Players push, pull and spin each rod of a football table by this handle. It fits on a 14 mm steel tube, drawn to ±0.08 mm; counted from the tube's end, a 4 mm m6 cross pin, 24 mm long and pressed into the tube, passes through at 31 mm, and the bearing's nut is 78 mm away when the rod is fully in, or 71 mm at the hardest push. A separate domed cap, 43 mm across, with a lip 39.8 mm across and 1.8 mm deep, is glued on to close the end toward the player. The handle carries 3 Nm of twist and 200 N in any direction, must be replaceable, and is needed 16,000 times a year.

At this volume it is injection-moulded, in black ABS. A solid handle of this size would sink and cool slowly, so it is a hollow pear with walls of about 3 mm round a central boss. It widens steadily from a 19 mm neck to 43 mm at the open end. The outside and the core therefore both draw straight, and the cap covers the opening. Only the pin's two holes lie across the draw, so the mould needs a sliding core pin on each side. A step 2 mm deep takes the cap's lip.

The boss holds the tube over 37 mm, which supports it against side loads. The tube can measure 14.08 mm, so a 14.05 mm bore would be 0.03 mm too small; without taper, it would also grip its core in the mould. The bore is therefore 14.15 mm at the neck, widening to 14.45 mm at the tube's end. The thinnest tube, 13.92 mm, has 0.53 mm of play at its end, so the knob can rock on it by about half a degree each way. The first 10 mm at the neck are solid, and the pin crosses there, 6 mm from the end. It bears on about 5 mm of plastic on each side: 3 Nm gives 158 N a side, or 8 MPa. The pin can be punched out to change the knob. Its holes in the plastic are 4.1 mm, since the pin measures up to 4.012 mm and would be tight in 4 mm holes too.

The solid neck is about 6 mm thick at its thickest, twice the walls, so it cools last and can sink. The gate belongs there, to keep it packed.

The neck stays 41 mm from the nut, and 34 mm at the hardest push, so fingers are not pinched.

The model, in CadQuery:

```python
"""Knob. Goes over the tube, whose end is at z = 37. A pin through both sides of the neck carries twist and pull; it is pressed into the tube, and punches out."""

import cadquery as cq

TUBE_IN = 37
KNOB_R = 21.5
KNOB_NECK = 9.5
KNOB_L = 38
KNOB_WALL = 3
KNOB_BOSS = 20
LIP = 2
KNOB_BORE = 14.15  # at the neck; the tube measures up to 14.08
KNOB_BORE_END = 14.45  # at the tube's end, so that the core draws
KNOB_SOLID = 10
PIN_Z = 6
PIN_HOLE = 4.1  # clear of the 4 mm m6 pin


def knob_shell():
    """A hollow pear round a boss, neck at z = 0."""
    inside, step = KNOB_R - KNOB_WALL, KNOB_R - KNOB_WALL / 2
    return (
        cq.Workplane("XZ")
        .moveTo(KNOB_NECK, 0)
        .radiusArc((KNOB_R, KNOB_L), -72)
        .lineTo(step, KNOB_L)
        .lineTo(step, KNOB_L - LIP)
        .lineTo(inside, KNOB_L - LIP)
        .radiusArc((KNOB_BOSS / 2 + 1.8, KNOB_SOLID), 69)
        .lineTo(KNOB_BOSS / 2, KNOB_SOLID)
        .lineTo(KNOB_BOSS / 2 - 0.4, TUBE_IN)
        .lineTo(0, TUBE_IN)
        .lineTo(0, 0)
        .close()
        .revolve(360, (0, 0, 0), (0, 1, 0))
    )


bore = cq.Solid.makeCone(KNOB_BORE / 2, KNOB_BORE_END / 2, TUBE_IN)
pin = cq.Workplane("XZ", origin=(0, 0, PIN_Z)).circle(PIN_HOLE / 2).extrude(2 * KNOB_R, both=True)

result = knob_shell().cut(bore).cut(pin)
```
